Ties the two posts of a manipulator's handle frame to its mast, part-way down, so that pushing the grips moves the tool and doesn't flex the frame.

Seen from above, with the mast's axis as datum:
- a clamp plate on the mast offers a vertical weld face 43 mm behind the axis, 100 wide and 56 high;
- the posts are 22 mm tubes, 336.6 mm behind and 117.7 to each side, and are welded on.

A 150 N push at a post's lower end becomes about 280 N at this level, in any horizontal direction. The operator stands close behind and looks down past it at the work. Quantity: 60 a year.

Three points in one level plane suggest a flat T, laser-cut from 8 mm S355, with no bending and no parts to fit together.

A sideways push bends the stem at the mast: 280 N x 294 mm = 82 Nm. At 28 mm wide it sees about 78 MPa. A push toward the mast bends the cross-piece, 18 mm wide, to about 51 MPa. Those narrow strips leave most of the view open.

The ends of the cross-piece stop 7 mm short of the posts' axes and are scalloped to 22 mm. Each post drops into its scallop, which sets the frame's width before welding. The inner corners have 25 mm radii, because both loads turn there. The stem ends square against the clamp plate for a weld on both faces.

CAD program (CadQuery, mm):

```python
"""Handle brace."""

from math import atan2, cos, degrees, radians, sin
import cadquery as cq

MAST = 70
COLLAR_T = 8
HANDLE_D = 22
HANDLE_CORNER = (-310, 95)
GRIP_AT = (-420, 189)
POST_FROM = 35
BRACE_T = 8
WING_AT = degrees(atan2(GRIP_AT[1] - HANDLE_CORNER[1], GRIP_AT[0] - HANDLE_CORNER[0]))
POST_AT = (HANDLE_CORNER[0] + POST_FROM * cos(radians(WING_AT)), HANDLE_CORNER[1] + POST_FROM * sin(radians(WING_AT)))


def both(half):
    """An outline from its half on +y."""
    return [*half, *[(x, -y) for x, y in reversed(half)]]


def through(points, d):
    """Holes along z, right through."""
    return cq.Workplane("XY").pushPoints(points).circle(d / 2).extrude(BRACE_T)


x, y = POST_AT
result = (
    cq.Workplane("XY")
    .polyline(both([(x - 9, y - 7), (x + 9, y - 7), (x + 9, 14), (-MAST / 2 - COLLAR_T, 14)]))
    .close()
    .extrude(BRACE_T)
    .edges("|Z")
    .edges(cq.selectors.BoxSelector((x + 8, -15, 0), (x + 10, 15, BRACE_T)))
    .fillet(25)
    .cut(through([(x, y), (x, -y)], HANDLE_D))
)
```
